One end of an ion pump's vacuum body has to be closed against 1 bar from outside, through bakes at 350 °C, and the same part should guide the body into its magnet yoke. From the middle of the part's lower edge, the folded body it meets is 64 mm wide outside up to a height of 103 mm and 124 mm wide from there to 130 mm, with 2.5 mm walls; a top plate laps 0.5 mm over the upper edge. The yoke's two upright steel plates stand beside the narrow portion, from 55.5 to 65.5 mm off the middle, and their ends stop 1 mm short of this part's inner face. Covers leave 132 mm of width. The yearly need is 400.

A plate cut to the body's stepped outline would seal just as well, but would guide nothing. This one is a plain rectangle, 124 × 130 mm. Beside the narrow pocket it leaves a wing 30 mm wide on each side, and each wing overlaps a yoke plate by 6.5 mm. As the body is lowered, the wings keep it in line with 1 mm of play.

It is 304L, which welds cleanly and bears the bake, laser cut from 2.5 mm sheet. That is the body's own thickness, so both edges melt alike. Across the pocket the free span is 59 mm, and a strip with fixed edges sees 0.1 × 59² / (2 × 2.5²) = 28 MPa, against a hot yield of about 100 MPa.

The lower corners are rounded to 3 mm. There are no folds or holes.

The model, in FreeCAD:

```python
"""End plate. Wider than the body's narrow pocket: its wings guide the body into the yoke."""

import FreeCAD as App
import Part
from FreeCAD import Vector

COVER_TOP = 153
COVER_T = 1.5
WALL, WALL_R = 2.5, 3
PLENUM_W = 124
BODY_BOTTOM = 19
BODY_TOP = COVER_TOP - COVER_T  # the covers lie on the top plate

height = BODY_TOP - WALL - BODY_BOTTOM

plate = Part.makeBox(PLENUM_W, height, WALL, Vector(-PLENUM_W / 2, 0, 0))
corners = [
    e for e in plate.Edges
    if abs(e.CenterOfMass.y) < 1e-6 and abs(e.CenterOfMass.z - WALL / 2) < 1e-6
]
plate = plate.makeFillet(WALL_R, corners)

result = plate
Part.show(result)
```
